- Carries an outer suction pad of a glass lifter, and comes off for transport.
- Datum S: the open end of the frame's socket, a 60 mm square tube on the same middle line. Leave 1 mm between socket and arm.
- A 47 mm square spigot, which joins the two, enters the arm as far as 194 mm from S. An M10 bolt crosses it at 104 mm.
- The pad hangs on a 12 mm pin across the arm at 484 mm. Its two ears stand 62 mm apart, one on each side of the arm.
- Worst load: 1.7 kN at the pad's pin, square to both pin and arm.
- Rain, dust and rough handling.
- Four on each lifter, so 1200 a year.

The neighbours set the section. It must pass between ears 62 mm apart and take a 47 mm spigot, so a 60 x 6 mm square tube fits, with 1 mm on each side outside and 0.5 mm on each side inside.

In 6061-T6 it weighs 1.9 kg. Beyond the spigot's end the tube works alone: 1.7 kN x 0.29 m = 493 N m, over 21 250 mm³, is 23 MPa. Nothing is welded to it, so it keeps its full strength.

It is sawn square to 553 mm and cross-drilled in a jig: 10.2 mm for the bolt and 12.5 mm for the pad's pin, which has to slip in by hand. The tube runs 70 mm past that pin. Powder coat protects it.

The part in CadQuery (millimetres):

```python
"""Extension arm. X runs outward from its inner end, which lies 1 mm beyond S; the _AT sizes count along the arm from the lifter's middle, with S at 616."""

import cadquery as cq

TUBE, TUBE_R = 60, 2
TUBE_WALL = 6
SEAM_AT = 616
ARM_BOLT_AT = 720
OUTER_PAD_AT = 1100
ARM_TIP_AT = 1170
HITCH_HOLE = 12.5

HALF = TUBE / 2
ARM_L = ARM_TIP_AT - SEAM_AT - 1
ARM_HOLES = [(r - ARM_TIP_AT + ARM_L, d) for r, d in ((ARM_BOLT_AT, 10.2), (OUTER_PAD_AT, HITCH_HOLE))]

part = (
    cq.Workplane("YZ")
    .rect(TUBE, TUBE)
    .extrude(ARM_L)
    .edges("|X")
    .fillet(TUBE_R)
    .faces(">X")
    .workplane(origin=(ARM_L, 0, 0))
    .rect(TUBE - 2 * TUBE_WALL, TUBE - 2 * TUBE_WALL)
    .cutThruAll()
)

for x, d in ARM_HOLES:
    part = part.copyWorkplane(cq.Workplane("XZ", origin=(x, -HALF, 0))).hole(d)

result = part
```
